- This crossbar ties two rear posts together and holds an ultrasonic sensor near each end.
- Datum: midway between the posts, level with their tops. The posts are 30 x 30 mm, centred 88 mm left and right, each with an M8 thread 17 mm deep in its top.
- Each sensor sits on a 36 mm wide plate, centred 178 mm from the datum and 30 mm above it. One M8 screw holds the plate, which must be able to shift sideways for aiming.
- Lifting rails move up and down 213 mm from the datum on both sides.
- Each sensor with its plate weighs less than 0.1 kg.
- Indoors, on a slow vehicle. Ten a year.

The sensors need a seat 30 mm above the posts that lets them slide. A 30 x 30 mm slotted profile gives both: its height sets the level, and its top slot takes the plates' nuts.

It is sawn from 6063-T6 to 396 mm. Each end lies 198 mm from the middle, which supports the sensor plate over its full width (outer edge at 196 mm) and leaves 15 mm to the moving rail.

Two vertical 9 mm holes, 88 mm from the middle, let M8 x 45 screws pass through and reach 15 mm into the posts. The ends stay open, so the slot nuts can be pushed in from there. At 90 mm beyond a post, a sensor adds less than 0.1 N m, so bending doesn't matter.

The model, in CadQuery:

```python
"""Rear member, drawn along z from the middle of its length and section. In use x points up, and the brief's datum is at x = -15."""

import cadquery as cq

PROFILE, SLOT_W, SLOT_LIP, SLOT_DEPTH, CORE_D = 30, 8.2, 2.2, 9, 6.8
REAR_UPRIGHT_X = 88
REAR_MEMBER_HALF = 198
CLEAR = {3: 3.4, 4: 4.5, 5: 5.5, 6: 6.6, 8: 9}


def profile_outline():
    half, lip = PROFILE / 2, PROFILE / 2 - SLOT_LIP
    slot = [(SLOT_W / 2, half), (SLOT_W / 2, lip), (8.25, lip), (8.25, 9.85), (4.4, half - SLOT_DEPTH)]
    quarter = [(half - 0.5, half - 0.5), (half - 1.6, half), *slot, *((-u, v) for u, v in slot[::-1]), (1.6 - half, half)]
    points = []
    for _ in range(4):
        points += quarter
        quarter = [(-v, u) for u, v in quarter]
    return points


cross_holes = (
    cq.Workplane("YZ")
    .pushPoints([(0, -REAR_UPRIGHT_X), (0, REAR_UPRIGHT_X)])
    .circle(CLEAR[8] / 2)
    .extrude(PROFILE / 2, both=True)
)

result = (
    cq.Workplane("XY")
    .polyline(profile_outline())
    .close()
    .extrude(REAR_MEMBER_HALF, both=True)
    .faces(">Z")
    .workplane(origin=(0, 0, 0))
    .hole(CORE_D)
    .cut(cross_holes)
)
```
